A 9 kg battery pack is held down in a vehicle by two steel straps. A soft layer is needed under each strap so that the pack neither rattles nor wears.

- Pack: 170 mm wide along the strap; its top edges are rounded by 5 mm.
- Strap: 25 mm wide and flat over the pack, 2 mm above its top.
- The pack has a raised field 0.3 mm from one edge of the strap; the layer must not climb on to it.
- A jolt may press the pack upward with its own weight, 88 N, shared by both straps.
- The layer must stay on the strap when the strap is taken off.
- 600 a year.

Foam 3 mm thick goes into a 2 mm gap, so it is squeezed by a third and keeps pressing on the pack. An adhesive back holds it to the strap.

The pad is 150 mm long. The pack's flat top is 160 mm between its rounded edges, so 5 mm stays free at each end. At 24 mm wide it lies 0.5 mm inside both edges of the strap and clear of the raised field. Its corners are rounded by 2 mm, which makes them less likely to peel.

In a jolt each pad takes 44 N over 24 × 150 mm, or 0.012 MPa. Laser cutting from sheet needs no die, which suits 600 plain strips a year.

The model, in FreeCAD:

```python
"""Battery pad."""

import FreeCAD as App
import Part
from FreeCAD import Vector

BATTERY = (330, 170, 120)
STRAP_W = 25
PAD_T = 3

length = STRAP_W - 1
width = BATTERY[1] - 20
r = 2
thickness = PAD_T

pad = Part.makeBox(length, width, thickness, Vector(-length / 2, -width / 2, 0))

# Round the four upright corners
corners = [
    e for e in pad.Edges
    if abs(e.Vertexes[0].X - e.Vertexes[1].X) < 1e-6
    and abs(e.Vertexes[0].Y - e.Vertexes[1].Y) < 1e-6
]

result = pad.makeFillet(r, corners)
Part.show(result)
```
